The cover over a toy quadcopter's battery must come on and off without tools and weigh very little; 200,000 a year. From the middle of the 1 mm board's underside, nose towards −y, the contents are a pouch cell 13 × 17.5 mm, centred at y = −0.6, with its top at 9.2 mm and a lower head 2.5 mm long at the tail, and a charging socket at the nose, 4 mm wide with its top at 4.5 mm and a 4.8 mm flange that stands ahead of the cover, plugged in from the front. Four struts, 1.3 mm wide and 52 degrees from the x axis, have free edges passing (±8.3, ±13.0), with open space beside them. Rotors 29 mm across turn about (±17, ±19.5), from 10.3 mm upwards. The cell gives off about 0.3 W in hover and needs air.

Mass and snapping both point to polypropylene: it bends without cracking and fills a 0.8 mm wall in an injection mould. The vault follows the cell, with its inside at 10.4 mm, 1.2 mm above it. It falls away at nose and tail, where the rotors overlap it.

A rim 1 mm high sits on the board. Four ears, 1.6 mm wide, reach down beside the struts and hook 0.4 mm under them, with 0.1 mm left for a thick board. The ears are short, so the snap force has to be tested. A barb that is square on top doesn't spring under a pull, and bending an ear 0.9 mm thick by 0.4 mm over only 1.1 mm gives 1.5 × 0.9 × 0.4 / 1.1² = 45% strain. That formula overstates so short a stub, but polypropylene stands only about 5% again and again. So the barbs slope at 45 degrees on top, and the ears are 0.6 mm thick and hang free for 3.5 mm down to the barb's tip, which brings the strain to 1.5 × 0.6 × 0.4 / 3.5² = 3%. For that the rim round each ear rises to 3 mm above the board, well below the rotors, and leaves 0.4 mm free on both sides of the ear and behind it; this adds about 0.05 g in all. With polypropylene at 1300 N/mm², a bent ear presses on its strut with about 1 N. On the slope, with friction of 0.3, that takes a pull of about 2 N an ear, or 8 N for the cover, which fingers can give.

Three windows in each side and four vents in the roof let air past the cell and save plastic. At the nose the rim arches 0.15 mm above the socket and leaves the front open for the plug. A small window above each barb lets a pin of the mould form it, and the slits beside the ears are open below, so the tool opens straight.

The model, in build123d:

```python
"""Canopy."""

import math
from functools import cache
from build123d import *

ON_FLOOR = (Align.CENTER, Align.CENTER, Align.MIN)
SIDES = (1, -1)
QUADRANTS = [(-1, -1), (1, -1), (1, 1), (-1, 1)]
BOARD_T = 1
CORE_X = 6.6
CORE_Y = 12.9
CORE_TIP = 15
STRUT_W = 1.3
INNER_STRUT_ANGLE = 52
BARB = 0.4
BOARD_PLAY = 0.1  # under the canopy's barbs, for a board that comes out thick
JACK = (3.6, 6.2, 3.3)
JACK_SHELL = 0.2
CANOPY_WALL = 0.8  # in PP, which fills so thin a wall
RIM_H, RIM_W, END_DRAFT = 1, 0.8, 12
CANOPY_ROWS = [(-16.5, 5.4, 6, 0), (-12.5, 7.2, 9.3, 0.4), (-8.5, 8.05, 11, 1), (-4, 8.05, 11.2, 1), (0, 8.05, 11.2, 1), (4, 8.05, 11.2, 1), (8.5, 8.05, 11, 1), (12.5, 7.3, 8.7, 0.5), (16.5, 5.6, 4.2, 0)]  # y, half width, height, squareness
CANOPY_ENDS = [(0, -15.9, 14), (5.4, -14.7, 3), (10.4, -9), (10.4, 10.4), (0, 16.5, 3)]
RIM = [(0, -17.1, 16), (5.8, -16, 4), (8.7, -12.6, 4), (8.7, 13.2, 2.5), (3.5, 15.7, 12), (0, 16.7, 1.5)]
RIM_TIES = [(-13.4, -11.2), (-8.6, -6), (-1.5, 3.5), (8, 11.2)]  # between them the side windows are open
ARCH_Z = 5.6
REAR_VENT = [(1.7, 0.9, 0.4), (5, -2.8, 0.3), (4.9, 4, 9), (1.8, 10.6, 0.3)]
FRONT_VENT = [(2.1, -3.6, 0.3), (3.6, -7.4, 9), (4.3, -11.4, 0.3), (5.5, -10.9, 0.3), (4.8, -6.6, 9), (2.9, -3.1, 0.3)]
BROW, BROW_H = [(0, -1.6), (2.9, -2.6), (4.9, -6.2), (5.4, -8), (6.2, -8), (6.1, -5.6), (4.8, -3.2), (0, 1.4)], 0.25
CREST = [(-0.2, 0.15, 11.55, 11.6), (-4.5, 1.8, 11.55, 12), (-8.5, 3.1, 11.2, 11.8), (-11.5, 3.7, 9.8, 10.6), (-14, 3.9, 7.9, 9)]  # y, half width, edge, ridge
CHEVRON, CHEVRON_STEP = [(0, -8.7), (2, -11), (3.5, -14.5), (0, -14.5)], 0.35
HOOK_AT, HOOK_W, HOOK_T, HOOK_DROP = 2.8, 1.6, 0.6, 1.1
EAR_H, EAR_GAP = 3, 0.4  # the raised rim that each ear hangs from, above the board, and the free room round the ear
BRIDGE_Y, NOSE_GAP = -16.4, 2.6


def polar(radius, degrees):
    return Vector(radius, 0).rotate(Axis.Z, degrees)


def outline(points, plane=Plane.XY):
    """A face through corners (u, v), or (u, v, radius) where they are rounded."""
    if sum(a[0] * b[1] - b[0] * a[1] for a, b in zip(points, points[1:] + points[:1])) < 0:
        points = points[::-1]
    with BuildSketch(plane) as face:
        Polygon(*[p[:2] for p in points], align=None)
        for u, v, radius in (p for p in points if len(p) == 3):
            fillet(face.vertices().sort_by_distance((u, v, 0))[0], radius)
    return face.sketch


def mirrored(points):
    return [(-p[0], *p[1:]) for p in points]


def both_sides(half):
    """A symmetric outline from the corners of its right half."""
    return half + mirrored([p for p in half[::-1] if p[0]])


def at_height(z):
    return Plane.XY.offset(z)


STRUT_WAY, STRUT_SIDE = polar(1, INNER_STRUT_ANGLE), polar(1, INNER_STRUT_ANGLE - 90)
WINDOW_ROOT = Vector(CORE_X, CORE_Y - STRUT_W / math.cos(math.radians(INNER_STRUT_ANGLE)))


def arch(y, half, high, square):
    """One cross section of the canopy; its shoulders are squarest over the cell."""
    side = [(half, 0), ((0.96 - 0.04 * square) * half, (1.15 + 0.25 * square) * high), ((1.05 + 0.3 * square) * half, (1.025 - 0.125 * square) * high)]
    with BuildSketch(Plane.XZ.offset(-y)) as face:
        with BuildLine():
            Bezier(*side, *mirrored(side[::-1]))
            Line((-half, 0), (half, 0))
        make_face()
    return face.sketch


def canopy_roof(inset):
    """The long vault of the canopy, drawn in by inset."""
    rows = []
    for k, (y, half, high, square) in enumerate(CANOPY_ROWS):
        before, after = CANOPY_ROWS[max(k - 1, 0)], CANOPY_ROWS[min(k + 1, len(CANOPY_ROWS) - 1)]
        spread, fall = ((after[i] - before[i]) / (after[0] - before[0]) for i in (1, 2))
        rows.append(arch(y, half - inset * math.hypot(1, spread), high - inset * math.hypot(1, fall), square))
    with BuildPart() as roof:
        loft(rows)
    return roof.part


def inset_outline(points, inset, z):
    with BuildSketch(at_height(z)) as face:
        add(outline(both_sides(points)))
        if inset:
            offset(amount=-inset, kind=Kind.INTERSECTION)
    return face.sketch


@cache
def canopy_hull(inset):
    """The vault, closed by the sloping nose and tail."""
    with BuildPart() as hull:
        extrude(inset_outline(CANOPY_ENDS, inset, 0.4), 11.2 - inset, taper=END_DRAFT)
        add(canopy_roof(inset), mode=Mode.INTERSECT)
    return hull.part


def canopy_crest(drop=0, spread=0):
    """The ridged arrowhead on the canopy's nose."""
    gables = [outline(both_sides([(half + spread, 6), (half + spread, edge - drop - spread * (ridge - edge) / half), (0, ridge - drop)]), Plane.XZ.offset(-y)) for y, half, edge, ridge in CREST]
    with BuildPart() as crest:
        loft(gables)
    return crest.part


def canopy_openings():
    """The side windows and the doorway of the charging socket, all open to the board."""
    with BuildPart() as openings:
        for (_, start), (end, _) in zip(RIM_TIES, RIM_TIES[1:]):
            extrude(outline([(start, 0), (end, 0), (end - 0.4, ARCH_Z, 0.8), (start + 0.4, ARCH_Z, 0.8)], Plane.YZ), 10, both=True)
        extrude(outline(both_sides([(NOSE_GAP, 0), (NOSE_GAP - 0.3, ARCH_Z + 0.8, 0.8)]), Plane.XZ.offset(12)), 6)
    return openings.part


def hook_planes():
    """Upright planes across the four inner struts: x runs from the strut's edge into the window."""
    at = WINDOW_ROOT + STRUT_WAY * HOOK_AT
    planes = []
    for sx, sy in QUADRANTS:
        across = Vector(sx * STRUT_SIDE.X, sy * STRUT_SIDE.Y)
        planes.append(Plane((sx * at.X, sy * at.Y, 0), x_dir=across, z_dir=across.cross(Vector(0, 0, 1))))
    return planes


HOOK_PLAY, HOOK_WINDOW = 0.1, 0.8
EAR_TOP = BOARD_T + EAR_H
EAR_ROOT = EAR_TOP - RIM_H
BRIDGE_Z = BOARD_T + JACK[2] + JACK_SHELL + 0.15


def hook_window(plane, bottom):
    """The window over a barb, through which the mould forms it."""
    return outline([(HOOK_PLAY - HOOK_WINDOW, bottom), (HOOK_PLAY, bottom), (HOOK_PLAY, EAR_TOP + 0.1), (HOOK_PLAY - HOOK_WINDOW, EAR_TOP + 0.1)], plane)


with BuildPart() as step:
    extrude(outline(both_sides(CHEVRON), at_height(6.5)), 7)
    add(canopy_crest(CHEVRON_STEP, 0.1), mode=Mode.SUBTRACT)
with BuildPart() as crest:
    add(canopy_crest())
    add(step.part, mode=Mode.SUBTRACT)
with BuildPart() as brow:
    extrude(outline(both_sides(BROW), at_height(6)), 6)
    add(canopy_roof(-BROW_H), mode=Mode.INTERSECT)
with BuildPart() as ties:
    for start, end in RIM_TIES:
        with Locations((0, (start + end) / 2, BOARD_T)):
            Box(20, end - start + 0.3, RIM_H, align=ON_FLOOR)
    with Locations((0, CORE_TIP, BOARD_T)):
        Box(4, 4, RIM_H, align=ON_FLOOR)
    with Locations(*[(s * (NOSE_GAP + 0.7), -CORE_TIP, BOARD_T) for s in SIDES]):
        Box(1.4, 4, RIM_H, align=ON_FLOOR)
    extrude(inset_outline(RIM, RIM_W / 2, 0), 3, mode=Mode.INTERSECT)
with BuildPart() as rim:
    extrude(inset_outline(RIM, 0, BOARD_T), RIM_H)
    extrude(inset_outline(RIM, RIM_W, BOARD_T), RIM_H, mode=Mode.SUBTRACT)
    add(ties.part)
    # The rim arches over the charging socket.
    bridge = Plane.XZ.offset(-BRIDGE_Y)
    extrude(outline(both_sides([(NOSE_GAP + 1, BOARD_T), (NOSE_GAP + 0.7, BRIDGE_Z + RIM_W, 1.3)]), bridge), RIM_W / 2, both=True)
    extrude(outline(both_sides([(NOSE_GAP, 0), (NOSE_GAP - 0.3, BRIDGE_Z, 0.4)]), bridge), 2, both=True, mode=Mode.SUBTRACT)
    # Four ears hook round the inner struts. Each hangs free from the top of the raised rim, and its barb slopes both ways, so that a pull springs it.
    outer, back, side = HOOK_PLAY + RIM_W, HOOK_PLAY + HOOK_T, HOOK_W / 2 + EAR_GAP
    for plane in hook_planes():
        extrude(outline([(-HOOK_WINDOW - 0.8, BOARD_T), (outer, BOARD_T), (outer, EAR_TOP, 0.4), (-HOOK_WINDOW - 0.8, EAR_TOP)], plane), side + RIM_W, both=True)
        extrude(outline([(HOOK_PLAY - EAR_GAP, 0), (back + EAR_GAP, 0), (back + EAR_GAP, EAR_ROOT), (HOOK_PLAY - EAR_GAP, EAR_ROOT)], plane), side, both=True, mode=Mode.SUBTRACT)
        extrude(outline([(HOOK_PLAY, EAR_ROOT), (HOOK_PLAY, HOOK_PLAY - BOARD_PLAY), (-BARB, -BARB - BOARD_PLAY), (HOOK_PLAY + 0.1, -HOOK_DROP), (back, -HOOK_DROP), (back, EAR_ROOT)], plane), HOOK_W / 2, both=True)
        extrude(hook_window(plane, BOARD_T / 2), HOOK_W / 2, both=True, mode=Mode.SUBTRACT)
with BuildPart() as canopy:
    add(canopy_hull(0))
    add(brow.part)
    add(crest.part)
    add(canopy_openings(), mode=Mode.SUBTRACT)
    split(bisect_by=at_height(BOARD_T))
    add(rim.part)
    add(canopy_hull(CANOPY_WALL), mode=Mode.SUBTRACT)
    for vent in (REAR_VENT, FRONT_VENT, mirrored(REAR_VENT), mirrored(FRONT_VENT)):
        extrude(outline(vent, at_height(4)), 9, mode=Mode.SUBTRACT)

result = canopy.part
```
